A worm gearbox sits on the drive drum's shaft of a feed wagon's belt floor, and this part keeps its housing from turning. The gearbox face has a 70 mm pilot and four M8 threads on an 85 mm circle, at 45° to the horizontal. The nearest frame surface is a level flange 75 mm above the shaft, with a 9 mm hole 105 mm along from the shaft and 32.5 mm in front of the gearbox face, on the side away from the gearbox. The shaft shifts up to 18 mm each way along the frame when the belt is tensioned. Peak torque is 130 N·m and presses the part down on the flange while feeding. The barn is damp; 30 are needed a year.

The arm must hold torque yet follow the shaft as the belt is tensioned. One piece of 3 mm S235, laser cut, bent once and powder coated, does both.

The flat side bolts to the gearbox face, with a 70.4 mm hole over the pilot and four 9 mm holes. It widens toward the frame and ends in a lip, 90 mm long, bent back over the flange. The lip's underside is 75 mm above the shaft, so it lies flat on the frame.

The foot takes 130/0.105 = 1240 N with the shaft in its middle position, and 130/0.087 = 1490 N with the shaft 18 mm nearer to the bolt. Because feeding presses it down, the flange carries this force directly and the bolt only keeps the foot in place. The bolt's slot is 48 × 9 mm, which lets an M8 bolt move 20 mm each way, more than the shaft's 18 mm. After tensioning, the bolt is tightened again.

The model, in build123d:

```python
"""Floor torque arm. In the gearbox's own axes, its face on z = 0; the slotted lip follows the take-up."""

from collections import namedtuple
from math import cos, radians, sin
from build123d import *

THIN = 1.52
SKIN = 1.9
FRAME = 3.04
HEAVY = 4.76
BEND_RADIUS = {THIN: 2, SKIN: 2, FRAME: 3.5, HEAVY: 5.5}
CLEAR = {3: 3.2, 5: 5.5, 6: 6.6, 8: 9, 10: 11, 12: 13, 16: 16.5, 22: 22.5, 40: 40.5}
BASE_H = 150
FLANGE_BOLT_Y = 324
DRUM_Z = 75
Gearbox = namedtuple("Gearbox", "centres foot top length width bore hub spigot circle screw input motor_d motor_l key ratio lead")
FLOOR_GEAR = Gearbox(50, 60, 34, 120, 87, 25, 40, 70, 85, 8, 75, 76, 115, 56, 900, 1)
FLOOR_GEAR_Y = 400
FLOOR_ARM_BOLT = 105
Z = Vector(0, 0, 1)


def cross(x):
    """Sketch plane (y, z) at x, facing +X."""
    return Plane.YZ.offset(x)


def side(y):
    """Sketch plane (x, z) at y, facing -Y."""
    return Plane.XZ.offset(-y)


def level(z):
    """Sketch plane (x, y) at z, facing +Z."""
    return Plane.XY.offset(z)


def polar(radius, angle):
    return radius * cos(radians(angle)), radius * sin(radians(angle))


def setback(gauge):
    """From the outside corner of a square bend to the flat."""
    return gauge + BEND_RADIUS[gauge]


def fold(plane, line, gauge, length):
    """Adds folded sheet: one face follows the line, the metal lies to its left, each corner is a bend."""
    near = [Vector(*point) for point in line]
    ways = [(b - a).normalized() for a, b in zip(near, near[1:])]
    lefts = [Z.cross(way) for way in ways]
    far = [p + (a + b) * (gauge / (1 + a.dot(b))) for p, a, b in zip(near, lefts[:1] + lefts, lefts + lefts[-1:])]
    with BuildSketch() as section:
        Polygon(*near, *far[::-1], align=None)
        for k in range(1, len(near) - 1):
            inner, outer = (far[k], near[k]) if ways[k - 1].cross(ways[k]).Z > 0 else (near[k], far[k])
            fillet(section.vertices().sort_by_distance(inner)[0], BEND_RADIUS[gauge])
            fillet(section.vertices().sort_by_distance(outer)[0], setback(gauge))
    extrude(plane * section.sketch, length, dir=plane.z_dir)


def rounds(plane, centres, diameter, length, mode=Mode.ADD):
    """Cylinders that stand on the plane."""
    with BuildSketch() as circles:
        with Locations(*centres):
            Circle(diameter / 2)
    extrude(plane * circles.sketch, length, dir=plane.z_dir, mode=mode)


def holes(plane, centres, diameter, reach=10):
    """Holes through what lies within reach of the plane."""
    rounds(plane.offset(-reach), centres, diameter, 2 * reach, Mode.SUBTRACT)


def slots(plane, centres, length, width, angle=0, reach=10):
    with BuildSketch() as outline:
        with Locations(*centres):
            SlotOverall(length, width, rotation=angle)
    extrude(plane * outline.sketch, reach, both=True, mode=Mode.SUBTRACT)


def gear_screws(gear, turn=0):
    return [polar(gear.circle / 2, 45 + 90 * k + turn) for k in range(4)]


def gear_face(gear, turn=0):
    """Pilot and screw holes for a gearbox's side flange."""
    holes(level(0), [(0, 0)], gear.spigot + 0.4, FRAME)
    holes(level(0), gear_screws(gear, turn), CLEAR[gear.screw], FRAME)


half, lip, end = FLOOR_GEAR.circle / 2 + 8, BASE_H - DRUM_Z, -FLOOR_ARM_BOLT - 32
inward = FLOOR_GEAR_Y - FLOOR_GEAR.width / 2 - FLANGE_BOLT_Y
with BuildPart() as part:
    with BuildSketch() as outline:
        Polygon((-half, -half), (half, -half), (half, half), (end, half), (end, 20), align=None)
        fillet(outline.vertices().sort_by_distance((end, half))[1:], 10)
    extrude(amount=-FRAME)
    fold(cross(end), [(lip + FRAME, -inward - 14), (lip + FRAME, 0), (half, 0)], FRAME, 90)
    gear_face(FLOOR_GEAR)
    slots(side(lip), [(-FLOOR_ARM_BOLT, -inward)], 48, CLEAR[8])

result = part.part
```
